It closes the bay of three AA cells in the back of a toy robot, and a child must not open it without a tool. Seen from behind, x and y run from the bay's centre; depth is from the ledge on which the door lies.
- Recess: 59.7 × 46.7 mm, 1.6 deep to the outer surface, round a bay of 57.4 × 44.4.
- Right end: an opening from y −3.2 to 6, reaching x 30.7 and 1.7 mm below the ledge. Behind the skin there is free room to x 38.
- Left end: a 2.6 mm tapping screw at x −34.3, y 1.4, head 4.9 × 2.2 mm, in a lobe of the recess 7.9 wide. Under it is a round pocket, 7.6 across and 2.2 deep, and in the pocket's floor a recess for the washer, 5.2 across and 0.6 deep.
- The loosened screw is to stay in the door, held by a thin washer on its thread.
- In a drop, 70 g of cells hit the door.
- 100,000 a year.

One screw is the least that keeps a child out, so the other end has to hold by shape. I mould a flat ABS plate, 1.6 mm thick and flush with the back. It is 59.4 × 46.4 mm, which leaves 0.15 mm all round.

On the right, a tab 8.8 mm wide drops below the ledge and reaches to x 32.6, about 1.9 mm under the skin. The door goes in tilted, tab first, and swings shut.

On the left, a lobe carries the screw. A head 2.2 mm high doesn't fit in a 1.6 mm plate, so a round boss goes 2.2 mm down into the pocket. The head lies flush in a 5.2 mm well, with 1.6 mm of plastic under it. The hole is 2.9 mm, so the thread passes freely, while the washer on it can't follow.

The cells' blow is shared by the screw at one end and the tab at the other.

The model, in build123d:

```python
"""Battery door, seen from behind; z runs outward. The bay's centre is at x = 0, y = 186.6, and the ledge at z = 29.2."""

import math
from collections import namedtuple
from build123d import *

DRAFT = 1.0
PIN_DRAFT = 0.7  # of a cone, unless told; the door's boss and bores have none
SKIRT = 2.5  # a prism starts twice this below z = 0, unless told
HIGH = 48  # clear above the door


def box(x0, x1, y0, y1, r=0):
    return [(x0, y0, r), (x1, y0, r), (x1, y1, r), (x0, y1, r)]


Thread = namedtuple("Thread", "d head head_h pilot clear boss")
SHELL_SCREW = Thread(2.6, 4.9, 2.16, 2.15, 2.9, 5.6)
WELL_D = 5.4
CELL_PITCH = 14.8
BAY_L, BAY_Z, BAY_FLOOR, BAY_WALL = 57.4, 186.6, 14.4, 1.6
BAY_H = 3 * CELL_PITCH
DOOR_Y, DOOR_T = BAY_FLOOR + CELL_PITCH, 1.6
PACK_Y = DOOR_Y + DOOR_T
DOOR_LEDGE, DOOR_SCREW, DOOR_SUNK = 1, (-34.3, 188), 2.2  # as seen from behind
DOOR_TAB = (3.9, 183.5, 192.5)  # length, from, to


def outline(corners, grow=0.0, z=0.0):
    """The wire round corners (x, y, radius), listed anticlockwise, grown all round."""
    points = [Vector(c[0], c[1], z) for c in corners]
    arcs = []
    for k, (corner, p) in enumerate(zip(corners, points)):
        into, out = (p - points[k - 1]).normalized(), (points[(k + 1) % len(points)] - p).normalized()
        turn = math.atan2(into.cross(out).Z, into.dot(out))
        outward = Vector(into.Y + out.Y, -into.X - out.X).normalized()
        p += outward * (grow / math.cos(turn / 2))
        radius = max(corner[2] + math.copysign(1, turn) * grow, 0.3) if len(corner) > 2 and corner[2] else 0
        back = radius * math.tan(abs(turn) / 2)
        arcs.append((p - into * back, p - outward * math.copysign(radius / math.cos(turn / 2) - radius, turn), p + out * back))
    edges = []
    for (start, middle, end), following in zip(arcs, [*arcs[1:], arcs[0]]):
        if (end - start).length:
            edges.append(Edge.make_three_point_arc(start, middle, end))
        edges.append(Edge.make_line(end, following[0]))
    return Wire(edges)


def stack(corners, steps):
    """An outline lofted through steps (z, growth)."""
    return Solid.make_loft([outline(corners, grow, z) for z, grow in steps], ruled=True)


def prism(corners, z0=-2 * SKIRT, z1=HIGH, draft=DRAFT, grow=0.0, level=0.0):
    """An outline drawn from z0 to z1. It has its size at z = level, and narrows upward (widens, with a negative draft)."""
    return stack(corners, [(z, grow - (z - level) * math.tan(math.radians(draft))) for z in (z0, z1)])


def cone(at, d, z0, z1, draft=PIN_DRAFT):
    """A round boss or bore that is d across at z0, and narrows toward z1 (widens, with a negative draft)."""
    plane = Plane((at[0], at[1], z0), x_dir=(0.6, 0.8, 0), z_dir=(0, 0, z1 - z0))
    if not draft:
        return Solid.make_cylinder(d / 2, abs(z1 - z0), plane)
    return Solid.make_cone(d / 2, d / 2 - abs(z1 - z0) * math.tan(math.radians(draft)), abs(z1 - z0), plane)


def cut(*tools):
    add(list(tools), mode=Mode.SUBTRACT)


def bay(grow=0.0):
    return box(-BAY_L / 2 - grow, BAY_L / 2 + grow, BAY_Z - BAY_H / 2 - grow, BAY_Z + BAY_H / 2 + grow)


def door_outline():
    (x0, z0, _), _, (x1, z1, _), _ = bay(DOOR_LEDGE)
    (x, z), (_, low, high), half, tongue = DOOR_SCREW, DOOR_TAB, 3.8, BAY_L / 2 + BAY_WALL + 0.3
    return [(x0, z0, 1), (x1, z0, 1), (x1, low), (tongue, low), (tongue, high), (x1, high), (x1, z1, 1), (x0, z1, 1),
            (x0, z + half), (x - half, z + half, 3.5), (x - half, z - half, 3.5), (x0, z - half)]


length, low, high = DOOR_TAB
with BuildPart() as part:
    add(prism(door_outline(), DOOR_Y, PACK_Y, 0))
    add(prism(box(BAY_L / 2 + 0.2, BAY_L / 2 + length, low + 0.1, high - 0.1), DOOR_Y - DOOR_T, DOOR_Y, 0))
    add(cone(DOOR_SCREW, 7.2, DOOR_Y, DOOR_Y - DOOR_SUNK, 0))
    cut(cone(DOOR_SCREW, WELL_D - 0.2, PACK_Y - DOOR_SUNK, HIGH, 0), cone(DOOR_SCREW, SHELL_SCREW.clear, 0, HIGH, 0))

result = part.part
```
